A small indoor robot car of about 1 kg needs a hub between each rubber tyre and its plastic axle. Positions are measured from the tyre's middle plane, outward positive.

- The tyre's bore is 17.1 mm across and 9.6 mm wide. A groove round its middle is 18.1 mm across, 2.1 mm wide at the mouth and 0.9 mm at the bottom.
- The axle has a cross section, 4.7 mm across with arms 1.8 mm wide. It comes from inside and ends at +2.9 mm.
- A gear on the same axle ends at -5.1 mm.
- The wheel carries 5 N and, if it jams, 0.27 N m.
- Tyre and axle go on by hand, without tools, and must not slip.
- The shop's plastic parts scatter by up to 0.3 mm.
- Twelve are needed a year, for dry rooms.

The axle fit decides this part. A cross bore should grip by about 0.03 mm, but the shop's scatter is ten times that. I therefore slit the 8 mm boss right through, 1.2 mm wide, so that its halves can spring apart. Each half hangs on a spoke 2 mm thick.

The slit helps only a bore that comes out tight. If it were drawn only 0.03 mm under the axle, one that comes out 0.3 mm too wide would have 0.3 - 0.03 = 0.27 mm of play, and nothing else keeps the hub from slipping off the axle. I therefore draw the bore 0.33 mm under the axle, 4.37 mm across with arms 1.47 mm wide, so that even the widest still grips by 0.03 mm. Each one is filed until an axle just goes on by hand and holds. For twelve a year that is little work.

A jammed wheel loads each spoke at the rim with 270 / (2 x 6.7) = 20 N. Over 2.7 mm of spoke that gives about 10 MPa, which PA12 bears easily.

The rim is 17.6 mm across, so the tyre is stretched by 0.5 mm. A ridge of 18.6 mm sits in the tyre's groove and keeps it from walking off. The hub is 9.6 mm wide and clears the gear by 0.3 mm. Its bore ends at +3.0 mm, just past the axle. It is printed lying flat, so that rim and bore come out true.

CAD program (CadQuery, mm):

```python
"""Wheel hub."""

import math
import cadquery as cq

SQUEEZE = 0.03  # grip on the cross axle
FILING = 0.3  # the shop's scatter, left in the bore; each bore is filed until an axle just goes on by hand
LEAD_IN = 0.3
AXLE_D, AXLE_ARM = 4.7, 1.8
HUB_D, HUB_BORE, HUB_W, HUB_BOSS, HUB_SPOKE = 17.6, 13.4, 9.6, 8, 2
HUB_RIDGE_D = 18.6
HUB_RIDGE_W = 1.5


def turned(profile):
    """Revolves a profile of (radius, height) about the Z axis."""
    return cq.Workplane("XZ").polyline(profile).close().revolve(360, (0, 0, 0), (0, 1, 0))


def drafted(width, start, end, draft):
    """One side of a section, as (half width, height), that narrows by the draft from z = 0 to both ends."""
    slope = math.tan(math.radians(draft))
    return [(width / 2 - abs(z) * slope, z) for z in (start, 0, end)]


def bar(plane, width, length, start, end, draft):
    """A bar along the plane's normal, with drafted sides."""
    side = drafted(width, start, end, draft)
    section = side + [(-x, z) for x, z in reversed(side)]
    return cq.Workplane(plane).polyline(section).close().extrude(length / 2, both=True)


def cross(start, end, less=0):
    """The cross axle, smaller by `less` in diameter and arm width."""
    length, arm = end - start, AXLE_ARM - less
    across = cq.Workplane("XY", origin=(0, 0, start)).rect(AXLE_D + 1, arm).extrude(length)
    along = cq.Workplane("XY", origin=(0, 0, start)).rect(arm, AXLE_D + 1).extrude(length)
    envelope = cq.Workplane("XY", origin=(0, 0, start)).circle((AXLE_D - less) / 2).extrude(length)
    return across.union(along).intersect(envelope)


def make_wheel_hub():
    rim, bore, edge = HUB_D / 2, HUB_BORE / 2, HUB_W / 2
    start, end = -edge, edge - 1.8

    half = [(bore, 0), (bore + 0.1, edge), (rim - LEAD_IN, edge), (rim, edge - 1.8), (rim, HUB_RIDGE_W / 2 + 0.3), (HUB_RIDGE_D / 2, HUB_RIDGE_W / 2 - 0.3)]
    hub = turned(half + [(r, -z) for r, z in half[:0:-1]])

    boss = turned([(0, start), *drafted(HUB_BOSS, start, end, 1), (0, end)])
    spokes = bar("XZ", HUB_SPOKE, 2 * (bore + 0.5), start, end, 1)
    slit = bar("YZ", 1.2, HUB_BOSS + 1, start, end, -1)  # the slit lets the boss spring
    hub = hub.union(boss).union(spokes).cut(slit)

    hub = hub.cut(cross(start, end, SQUEEZE + FILING))
    for mouth, way in ((start, 1), (end, -1)):
        hub = hub.cut(turned([(0, mouth), (AXLE_D / 2 - LEAD_IN, mouth), (0, mouth + way * 1.2)]))  # lead-in
    return hub


result = make_wheel_hub()
```
